- Job: carries the right-hand hinge pin of a drop-down door, 290 mm high, on a plastic housing.
- Datum: x from the housing's middle, y rearward from its front, z up from the floor.
- Pin: 2.5 mm diameter, fixed in the door, turning in this part from x 79 to 96. Axis at y 2.9, z 49.
- Mounting: a flat seat, 10.2 across, facing the rear at y 26, centred on x 100, z 19.5. A 2.9 mm thread-forming screw comes through it from the front and stands 7 mm out of it.
- Room: on its way to the pin the part passes between the housing's sill at z 46 and the door's edge at z 52.4. The door's barrel ends at x 78.7.
- Load: an open door with no floor under it hangs on its stop and presses each pin down with about 15 N.
- Quantity: 30,000 a year, in a dry to damp room.

The pin sits 23 mm in front of the screw's seat and 30 mm above it, so the block is an angle: a leg 3.4 thick on the seat, and an arm 3.6 thick reaching forward over the sill. It is 31 mm long, from x 79 to 110, and the pin runs in the first 17.

At the arm's root the load makes 15 N × 23 mm = 345 N mm. A section of 31 × 3.6 has 67 mm³, so the stress is 5 MPa, little for glass-filled nylon. The filler is there for stiffness, and a 2.4 mm gusset under the arm adds to it.

The part is injection moulded. The pin's hole is cored from both ends, 2.9 at the mouths and narrowing to about 2.6 in the middle, so both cores draw and the pin still turns. Round the axis the nose has a radius of 2.5, which stays inside the gap between sill and door. A boss behind the leg gives the screw a pilot hole 8 deep.

The part in build123d (millimetres):

```python
"""Right hinge block."""

import math
from build123d import *

CUT = Mode.SUBTRACT
DRAFT = 1  # degrees, on moulded walls
SLIM_DRAFT = 0.6  # on deep walls and on faces that run
SMALL, USUAL, STRONG = 2.2, 2.9, 3.5  # thread-forming screws
PILOT = {SMALL: 1.75, USUAL: 2.3, STRONG: 2.8}
BOSS = {SMALL: 5.2, USUAL: 6.4, STRONG: 7.6}


def slope(degrees):
    return math.tan(math.radians(degrees))


LEAN = 1.2
CHIN_Z = 32
HINGE_Z = 49
HINGE_R = 2.5
HINGE_PIN_D = 2.5
HINGE_Y = (HINGE_Z - CHIN_Z) * slope(LEAN) + HINGE_R
LUG_X = (79, 110)
CHIN_SCREW_X, CHIN_SCREW_Z, CHIN_SEAT_Y = 100, 19.5, 26
REAR = Plane(origin=(0, 0, 0), x_dir=(-1, 0, 0), z_dir=(0, 1, 0))


def discs(d, points=((0, 0),)):
    with BuildSketch() as flat:
        with Locations(*points):
            Circle(d / 2)
    return flat.sketch


def outline(corners, r=0, grow=0):
    """A polygon; a corner's third number is its own radius."""
    clockwise = sum((b[0] - a[0]) * (b[1] + a[1]) for a, b in zip(corners, corners[1:] + corners[:1])) > 0
    with BuildSketch() as flat:
        Polygon(*[c[:2] for c in corners[::-1 if clockwise else 1]], align=None)
        for corner in corners:
            if radius := corner[2] if len(corner) > 2 else r:
                fillet(flat.vertices().sort_by_distance((*corner[:2], 0))[0], radius)
        if grow:
            offset(amount=grow)
    return flat.sketch


def merged(*sketches, less=()):
    with BuildSketch() as flat:
        add(sketches)
        for sketch in less:
            add(sketch, mode=CUT)
    return flat.sketch


def bar(sketch, z0, z1, draft=DRAFT, plane=Plane.XY):
    """The sketch extruded from z0 to z1, narrowing on the way by its draft."""
    with BuildPart() as solid:
        extrude(sketch, amount=abs(z1 - z0), dir=(0, 0, 1), taper=draft)
        if z1 < z0:
            mirror(about=Plane.XY, mode=Mode.REPLACE)
    return plane.offset(z0) * solid.part


def prism(sketch, z0, z1, draft=DRAFT, plane=Plane.XY):
    add(bar(sketch, z0, z1, draft, plane))


def pocket(sketch, z0, z1, draft=DRAFT, plane=Plane.XY):
    add(bar(sketch, z0, z1, draft, plane), mode=CUT)


def holes(d, points, z0, z1, plane=Plane.XY):
    pocket(discs(d, points), z0, z1, 0, plane)


back, arm = CHIN_SEAT_Y + 3.4, HINGE_Z + 1.7
profile = merged(discs(2 * HINGE_R, [(HINGE_Y, HINGE_Z)]), outline([(HINGE_Y, arm), (HINGE_Y, arm - 3.6), (CHIN_SEAT_Y, arm - 3.6, 2), (CHIN_SEAT_Y, CHIN_SCREW_Z - 3.5), (back, CHIN_SCREW_Z - 3.5), (back, arm, 4)]))
gusset, screw = outline([(9, arm - 3), (CHIN_SEAT_Y + 1, arm - 3), (CHIN_SEAT_Y + 1, CHIN_SCREW_Z + 8)]), [(-CHIN_SCREW_X, CHIN_SCREW_Z)]
with BuildPart() as block:
    for end in LUG_X:
        prism(profile, CHIN_SCREW_X, end, SLIM_DRAFT, Plane.YZ)
    prism(gusset, CHIN_SCREW_X - 1.2, CHIN_SCREW_X + 1.2, 0, Plane.YZ)
    prism(discs(BOSS[USUAL], screw), back - 1, back + 6, DRAFT, REAR)
    holes(PILOT[USUAL], screw, CHIN_SEAT_Y, back + 4.6, REAR)
    for end in LUG_X:
        pocket(discs(HINGE_PIN_D + 0.4, [(HINGE_Y, HINGE_Z)]), end, sum(LUG_X) / 2, SLIM_DRAFT, Plane.YZ)

result = block.part
```
